The wrist body joins a robot's forearm head to its tool drive. Datum: where the bend axis (y) meets the tool axis (x, forward); millimetres.

- It bends ±125° about y, round a head 133 across from y = −56 to −41 and, with its nose, at most 101 from y = −37 to 36. The forearm's neck is 70 across up to 48 from the axis, 66 from 63 to 80 and 78 at 120; on the driven side a rib 64 wide joins it to the head.
- Driven side: a cover with a 140 spigot and twelve M6 screws on 156 seats at y = −73.
- Other side: a bearing 65 outside from y = 46 to 53, a seal 62 outside from 38 to 45, and a gear cover seating at y = 54, with seven M4 screws and two 4 mm dowels.
- Front: a reducer with an 84 pilot and twelve M5 screws on 122 seats at x = 122. Its drive shaft comes in from the gear cover, inclined by 37°, and meets the tool axis at x = 134. The cover's boss round this shaft is 32 across, and the two bevel gears that join it to the reducer are 45.
- Peak torque 600 N·m about y and 450 about x. Keep it light and grease-tight.
- 1,000 a year.

The body is a fork with a gear room between its root and the tool drive. Such a hollow suits a cored casting, and at the end of a long arm it should be aluminium: A356, sand-cast, then machined from four sides.

The cheeks differ because their loads do. The driven one takes all 600 N·m through the cover, 600 / 0.078 = 7.7 kN or 640 N a screw, so it is a full round of 90 mm radius. The other only steadies the head and has a radius of 45 mm, which keeps that side slim.

The fork's room has a radius of 70 mm round the head's 66.5. Two tapered hollows, cut at the ends of travel, clear the neck by about 3 mm at ±125°, but its thicker end beside the head by only 36.4 − 35 = 1.4 mm. Both surfaces are as cast there, so the first castings must be swung slowly to both ends, and the hollows ground where they come close, before the wrist is driven that far.

Cheeks and gear room run into a round barrel, 134 mm across, behind the reducer's seat. A wall under the inclined shaft ties the far cheek to it. The bearing's seat leaves 0.5 mm behind the ring for growth with heat.

The model, in CadQuery:

```python
"""Wrist body."""

import math
import cadquery as cq

DRILL_POINT = 140
STOCK, LEAD_IN = 3, 0.5
B_LIMIT = 125
COVER_JOINT, T_SEAT = -73, 122
T_PILOT = 84
CHEEK_BEARING_D, CHEEK_SEAL_D = 65, 62
CHEEK_SHOULDER = 45.5
COVER_R, SIDE_FACE, FORK, COVER_SPIGOT = 90, 54, (-58, 38), 140
WRIST_BARREL = [(0, 52), (58, 52), (67, 100, 30), (67, T_SEAT + STOCK), (0, T_SEAT + STOCK)]
NEAR_CHEEK = [(COVER_JOINT + 3, 92, 30), (FORK[0], 113, 44), (-30, 117, 59)]  # level, and the corner that the round cheek runs out to
FAR_CHEEK, FAR_CHEEK_R = (113, 43), 45
HEAD_SWEEP = [(0, FORK[0]), (70, FORK[0]), (70, -36, 6), (54, -28, 8), (54, 24, 8), (39, FORK[1]), (0, FORK[1])]
NECK_SWEEP = [(0, 0), (37, 0), (36, 80), (42, 120), (47, 175), (0, 175)]
WRIST_ROOM = [(34, 60), (34, 53.5), (64.5, 29), (64.5, -26, 6), (128, -26), (128, 28), (106, 28), (106, 60)]
SCREW_POCKET = [(0, 59.5), (8, 59.5, 2), (12, 66), (0, 66)]
WRIST_ROOM_PLAN = [(30, -19), (62, -19), (70, -26), (130, -26), (130, 26), (70, 26), (62, 19), (30, 19)]
SIDE_SCREWS = [(0, -39), (38, -12), (-38, -12), (38, 55), (-38, 55), (37, 98), (-37, 98)]  # (z, x)
SIDE_DOWELS = [(38, 20), (-37, 80)]  # (z, x)


def polar(r, angle):
    return r * math.cos(math.radians(angle)), r * math.sin(math.radians(angle))


def ring(circle, count, first=0):
    return [polar(circle / 2, first + 360 * k / count) for k in range(count)]


def right(y):
    return cq.Workplane("XZ", origin=(0, y, 0))


def left(y):
    return cq.Workplane("ZX", origin=(0, y, 0))


def front(x):
    return cq.Workplane("YZ", origin=(x, 0, 0))


def top(z):
    return cq.Workplane("XY", origin=(0, 0, z))


def outline(corners):
    """A sketch through corners (u, v) or (u, v, radius)."""
    points = [tuple(corner[:2]) for corner in corners]
    sketch = cq.Sketch().polygon([*points, points[0]])
    for u, v, *r in corners:
        if r:
            sketch = sketch.reset().vertices(cq.NearestToPointSelector((u, v, 0))).fillet(r[0])
    return sketch.reset()


def teardrop(r, corner, level):
    """A circle about the y axis that runs out to a corner (x, z) and to its mirror image."""
    touch = math.degrees(math.atan2(corner[1], corner[0]) + math.acos(r / math.hypot(*corner)))
    return (
        right(level)
        .moveTo(*polar(r, -touch))
        .threePointArc((-r, 0), polar(r, touch))
        .lineTo(corner[0], corner[1])
        .lineTo(corner[0], -corner[1])
        .close()
    )


def spin(side, corners, spots=((0, 0),)):
    """Revolves corners (r, height) or (r, height, radius) about a workplane's normal, at each spot."""
    profile = outline([(-r, *rest) for r, *rest in corners])
    body = cq.Workplane("XZ").placeSketch(profile).revolve(360, (0, 0, 0), (0, 1, 0)).val()
    return side.pushPoints(list(spots)).eachpoint(lambda loc: body.moved(loc), True)


def seat(side, d, depth):
    """A round recess with a lead-in, from its mouth at the workplane."""
    r, over = d / 2, STOCK + 1
    return spin(side, [(0, -depth), (r, -depth), (r, -LEAD_IN), (r + LEAD_IN, 0), (r, 0), (r, over), (0, over)])


def holes(side, spots, d, drilled, finish, depth):
    """Like holes, drilled to a depth. finish: how deep the reamer or tap goes."""
    r, core = d / 2, drilled / 2
    point = core / math.tan(math.radians(DRILL_POINT / 2))
    end = [(core, -depth)] if finish < depth else []
    return spin(side, [(0, 1), (r, 1), (r, -finish), (core, -finish), *end, (0, -depth - point)], spots)


def wrist_body_room():
    plan = right(60).polyline(WRIST_ROOM_PLAN).close().extrude(90)
    return (
        top(-30).placeSketch(outline(WRIST_ROOM)).extrude(60)
        .intersect(plan)
        .union(spin(front(0), SCREW_POCKET))
        .union(front(112).circle(T_PILOT / 2 - STOCK).extrude(18))
    )


def wrist_body_skin():
    limit = 180 - B_LIMIT
    x, z = polar(200, limit)
    mouth = [(45, 0), (45 + x, z), (-120, 170), (-120, -170), (45 + x, -z)]
    near_cheek = cq.Solid.makeLoft([teardrop(COVER_R - 1, corner, y).val() for y, *corner in NEAR_CHEEK], True)
    mark = (
        top(60)
        .moveTo(107, -9)
        .lineTo(116, -9)
        .tangentArcPoint((121, -4), relative=False)
        .lineTo(121, 4)
        .tangentArcPoint((116, 9), relative=False)
        .lineTo(107, 9)
        .tangentArcPoint((102, 4), relative=False)
        .lineTo(102, -4)
        .tangentArcPoint((107, -9), relative=False)
        .close()
        .extrude(16, taper=5)
        .faces(">Z").edges().fillet(3)
    )
    # the wall under the inclined shaft
    gusset = cq.Workplane("XY", origin=(24, 21, -25)).box(46, FORK[1] + 1 - 21, 50, centered=False)
    neck = spin(front(0), NECK_SWEEP)
    return (
        spin(front(0), WRIST_BARREL)
        .cut(cq.Workplane("XY", origin=(0, SIDE_FACE + STOCK, -70)).box(FAR_CHEEK[0], 23, 140, centered=False))
        .union(near_cheek)
        .union(right(FORK[0]).circle(COVER_R).extrude(FORK[0] - COVER_JOINT + STOCK))
        .union(teardrop(FAR_CHEEK_R, FAR_CHEEK, SIDE_FACE + STOCK).extrude(SIDE_FACE + STOCK - 20))
        .union(mark)
        .cut(right(FORK[1]).polyline(mouth).close().extrude(FORK[1] - FORK[0]))
        .union(gusset)
        .cut(neck.rotate((0, 0, 0), (0, 1, 0), limit))
        .cut(neck.rotate((0, 0, 0), (0, 1, 0), -limit))
    )


def wrist_body_fork():
    return (
        spin(left(0), HEAD_SWEEP)
        .union(right(FORK[0]).circle(COVER_SPIGOT / 2 - STOCK).extrude(FORK[0] + 90))
        .union(left(30).circle(CHEEK_SEAL_D / 2 - STOCK).extrude(50))
    )


casting = wrist_body_skin().cut(wrist_body_fork()).cut(wrist_body_room())

result = (
    casting
    # cover face, pilot, threads and dowel hole
    .cut(right(COVER_JOINT).circle(93).extrude(2 * STOCK + 1))
    .cut(seat(right(COVER_JOINT), COVER_SPIGOT, FORK[0] + 1 - COVER_JOINT))
    .cut(holes(right(COVER_JOINT), ring(156, 12, 15), 6, 5, 17, 19))
    .cut(holes(right(COVER_JOINT), [(78, 0)], 6, 5.8, 8, 9))
    # side cover face, cheek bearing and seal seats, threads and dowel holes
    .cut(cq.Workplane("XY", origin=(-52, SIDE_FACE, -62)).box(165, 9, 124, centered=False))
    .cut(seat(left(SIDE_FACE), CHEEK_BEARING_D, SIDE_FACE - CHEEK_SHOULDER))
    .cut(seat(left(CHEEK_SHOULDER), CHEEK_SEAL_D, CHEEK_SHOULDER - FORK[1] + 1))
    .cut(holes(left(SIDE_FACE), SIDE_SCREWS, 4, 3.3, 8, 10))
    .cut(holes(left(SIDE_FACE), SIDE_DOWELS, 4, 3.8, 5.5, 7))
    # T reducer face, pilot, case threads and dowel hole
    .cut(front(T_SEAT).circle(71).extrude(2 * STOCK + 1))
    .cut(seat(front(T_SEAT), T_PILOT, T_SEAT - 109))
    .cut(holes(front(T_SEAT), ring(122, 12, 15), 5, 4.2, 12, 14))
    .cut(holes(front(T_SEAT), [(-58, 0)], 4, 3.8, 5, 6))
    # home holes; the gauge for T picks up the tool's dowel hole
    .cut(holes(top(FAR_CHEEK_R), [(0, 46)], 6, 5.8, 8, 8))
    .cut(holes(top(76), [(111, 0)], 6, 5.8, 8, 8))
)
```
